On a robot laser head, a breakaway joint needs a guard on its left side that also carries a clamp for the fibre cable. Use y from the barrel's axis toward the robot and z from the underside of the joint's fixed body. That body offers a flat side from y = 76 to 106, 82 high. Ahead of it a moving block, set 7 inward from the same plane and standing from z = 9 to 66 (2 to 73 behind y = 66), must be covered from y = 40 back and stay free to tip by those 7. The cable clamp stands on top with two M4 × 6 screws at y = 80 and 95. A cover sheet 1.5 thick goes on the outside with M3 screws at (41, 5), (41, 46), (101, 5) and (101, 76). Up to 15 may be added to the body's width on this side. The yearly need is 400.

The guard is a flat plate that overhangs the fixed body toward the barrel. It starts at y = 34, which covers the moving block from y = 40 back, and leaves metal round the front M3 threads. Its inner face is plain, so the 7 mm gap stays free for tipping.

It is milled from 6061-T6 and nickel-plated. The thickness of 10.5 mm comes from the top edge: an M4 thread there keeps 3.25 mm of metal on each side. It also lets the fixing screws' heads sink 4.5 mm, below the cover sheet, with 6 mm left under them.

Four M4 screws at y = 84 and 98 hold it to the body, spread from z = 8 to 66, because everything ahead of y = 76 hangs free. The upper front corner is cut off along a slope from (34, 63) to (62, 82), which passes y = 40 at z = 67, above the moving block. A deeper cut, from (34, 49), would pass y = 40 at z = 56 and leave a triangle of the block bare, 8.4 mm long and 9.9 mm high. The outer edges have a 1 mm chamfer.

CAD program (CadQuery, mm):

```python
"""Left cheek."""

import cadquery as cq

PITCH = {3: 0.5, 4: 0.7}  # ISO 261, coarse
CLEAR = {4: 4.5}  # ISO 273, medium
COUNTERBORE = {4: 7.8}
POINT = 0.6  # height of a 118 degree drill point over its radius


def tapped_hole(d, depth):
    """A tapped hole with its pilot hole, going down from the origin."""
    pilot = round(d - PITCH[d] + 0.01, 1)
    pilot_depth = depth + 2 * PITCH[d]
    return (
        cq.Workplane("XZ")
        .polyline([
            (0, 0),
            (d / 2, 0),
            (d / 2, -depth),
            (pilot / 2, -depth),
            (pilot / 2, -pilot_depth),
            (0, -pilot_depth - POINT * pilot / 2),
        ])
        .close()
        .revolve(360, (0, 0), (0, 1))
        .val()
    )


COUPLING_HEIGHT = 82
ROBOT_BACK = 106
CHEEK = 10.5
HOOD_FRONT = 62
CHEEK_OUTLINE = [(34, 0), (ROBOT_BACK, 0), (ROBOT_BACK, COUPLING_HEIGHT), (HOOD_FRONT, COUPLING_HEIGHT), (34, 63)]  # from y = 40 back, the slope lies above the moving block
CHEEK_BOLTS = [(84, 8), (98, 30), (98, 52), (84, 66)]
CHEEK_PLATE_BOLTS = [(41, 5), (41, 46), (101, 5), (101, 76)]
CHEEK_TOP_BOLTS = [(0, 80), (0, 95)]  # they take a clamp for the fibre's cable

plate_thread = tapped_hole(3, 4.3)
top_thread = tapped_hole(4, 7.1)

outside = cq.Workplane("ZY", origin=(-CHEEK, 0, 0))
top = cq.Workplane("XY", origin=(-CHEEK / 2, 0, COUPLING_HEIGHT))

cheek = (
    cq.Workplane("YZ")
    .polyline(CHEEK_OUTLINE)
    .close()
    .extrude(-CHEEK)
    .faces("<X")
    .edges()
    .chamfer(1)
)
cheek = (
    cheek.copyWorkplane(outside)
    .pushPoints([(z, y) for y, z in CHEEK_BOLTS])
    .cboreHole(CLEAR[4], COUNTERBORE[4], 4.5)
)
cheek = (
    cheek.copyWorkplane(outside)
    .pushPoints([(z, y) for y, z in CHEEK_PLATE_BOLTS])
    .cutEach(lambda loc: plate_thread.moved(loc), True)
)
cheek = (
    cheek.copyWorkplane(top)
    .pushPoints(CHEEK_TOP_BOLTS)
    .cutEach(lambda loc: top_thread.moved(loc), True)
)

result = cheek
```
